Design the mount that joins a vertical belt drive to its carriage plate on a robot. The datum is the reducer's axis, level and square to the plate.

- The belt's middle runs 56.5 mm in front of the plate.
- Reducer: 60 mm square flange, 50 mm pilot, four M5 threads on a 70 mm circle. Its shaft ends 35 mm from the flange, and the pulley must sit on it. It comes in from behind through a 64 mm square window in the plate.
- Two idler axles stand 58.4 mm toward the arm and 46.5 mm above and below the datum. Each has a 12 mm spigot, 2.5 mm long, a 22 mm flange and an M8 screw; the belt's middle is 21.5 mm from its seat.
- The plate has M6 threads 65 mm toward the arm, 15 above and below, and 23 mm away from it, 54 above and below.
- The drive pulls the arm with up to 490 N. The belt is preloaded, and its two strands together pull 1,000 N on the reducer's shaft.
- One is needed for each hand; 800 a year in all.

The shaft is the difficulty. From a flange on the carriage plate it would end 35 mm out, short of the belt's middle at 56.5. The mount must therefore carry the reducer forward.

I mill a block of 6061, 112 x 132 x 35 mm, with a 64 mm square pocket from behind. The pocket leaves an 8 mm front wall. The reducer's flange seats against it, 27 mm ahead of the plate, and the belt's middle comes 29.5 mm from the flange, on the shaft.

Pilot bore and idler seats are bored in one set-up, because their spacing sets the belt's path. The idler seats lie in full 35 mm material, with M8 threads 20 mm deep. At full pull the taut strand carries (1,000 + 490) / 2 = 745 N, so an idler takes up to 745 x 1.41 = 1,050 N, overhung by 21.5 mm.

The M6 heads are sunk 22 mm, so short screws do and nothing stands in the belt's way. Everything is symmetrical above and below the axis, so the same block, turned over, serves the other hand.

The model, in CadQuery:

```python
"""Lift drive block."""

import math
import cadquery as cq

BOTH = (-1, 1)
PITCH = {3: 0.5, 4: 0.7, 5: 0.8, 6: 1, 8: 1.25, 12: 1.75, 16: 2}
CLEAR = {3: 3.4, 4: 4.5, 5: 5.5, 6: 6.6, 8: 9, 12: 13.5, 16: 18}
SINK = {4: 8, 5: 9.5, 6: 11}
LEAD_IN = 0.5
BELT_PITCH = 5
BELT_LAND = 0.57
BELT_BACK = 1.17
PULLEY_TEETH = 32
Y_RISE = 98
CLAMP_H = 18
BELT_LINE = CLAMP_H + BELT_LAND  # pitch line over the clamp's seat
IDLER_D = 40
IDLER_R = IDLER_D / 2 + BELT_BACK - 0.15  # to the pitch line; the taut belt presses its back onto the roller
PULLEY_R = PULLEY_TEETH * BELT_PITCH / (2 * math.pi)
BEARING_BORE = 12
AXLE_SPIGOT = 3
FRAME = {
    60: dict(circle=70, screw=5, flange=8, pilot=50, pilot_h=5, shaft=16, shoulder=6, tip=35, key=(5, 25), key_depth=3, reducer=75, motor=95, spindle=14),
    80: dict(circle=90, screw=6, flange=10, pilot=70, pilot_h=3, shaft=19, shoulder=4, tip=43, key=(6, 32), key_depth=3.5, reducer=85, motor=105, spindle=19),
}
Y_BLOCK_T = 35
Y_BLOCK_WALL = 8
Y_BLOCK_SINK = 22
Y_WINDOW = 64
Y_BLOCK_SCREWS = [(x, a * z) for x, z in ((-65, 15), (23, 54)) for a in BOTH]
ARM_W = 58
Y_DRIVE_X = ARM_W / 2 + Y_RISE


def flange_holes(frame):
    half = FRAME[frame]["circle"] / 2 * math.sqrt(0.5)
    return [(a * half, b * half) for a in BOTH for b in BOTH]


def idler_bore(m, depth):
    """A fitted bore with a lead-in over a blind thread, drilled three pitches deeper."""
    core, drilled = round(m - PITCH[m] + 0.01, 1), depth + 3 * PITCH[m]
    bore = BEARING_BORE / 2
    return (
        cq.Workplane("XY")
        .polyline([
            (0, 0),
            (bore + LEAD_IN, 0),
            (bore, LEAD_IN),
            (bore, AXLE_SPIGOT),
            (m / 2, AXLE_SPIGOT),
            (m / 2, depth),
            (core / 2, depth),
            (core / 2, drilled),
            (0, drilled + core / 2 / math.tan(math.radians(59))),
        ])
        .close()
        .revolve(360, (0, 0), (0, 1))
    )


Y_IDLERS = [(ARM_W / 2 + BELT_LINE + IDLER_R - Y_DRIVE_X, a * (PULLEY_R + IDLER_R)) for a in BOTH]


def make_lift_drive_block():
    """Carries the vertical drive out to its belt; turned over, it serves the other hand."""
    back = cq.Workplane("XZ", origin=(0, Y_BLOCK_T, 0))
    pocket = back.rect(Y_WINDOW, Y_WINDOW).extrude(Y_BLOCK_T - Y_BLOCK_WALL).edges("|Y").fillet(6.5)
    body = (
        back.moveTo((37 - 75) / 2, 0)
        .rect(37 + 75, 2 * 66)
        .extrude(Y_BLOCK_T)
        .edges("|Y")
        .fillet(6)
        .cut(pocket)
    )

    # 60 frame: pilot 50 H7, M5 on a 70 circle
    body = (
        body.faces("<Y")
        .workplane(origin=(0, 0, 0))
        .hole(FRAME[60]["pilot"], Y_BLOCK_WALL)
        .edges(cq.selectors.NearestToPointSelector((0, Y_BLOCK_WALL, 0)))
        .chamfer(LEAD_IN)
    )
    body = (
        body.faces("<Y")
        .workplane(origin=(0, 0, 0))
        .pushPoints(flange_holes(60))
        .hole(CLEAR[5], Y_BLOCK_WALL)
    )

    for x, z in Y_IDLERS:
        body = body.cut(idler_bore(8, 20).translate((x, 0, z)))

    return (
        body.faces("<Y")
        .workplane(origin=(0, 0, 0))
        .pushPoints(Y_BLOCK_SCREWS)
        .cboreHole(CLEAR[6], SINK[6], Y_BLOCK_SINK)
    )


result = make_lift_drive_block()
```
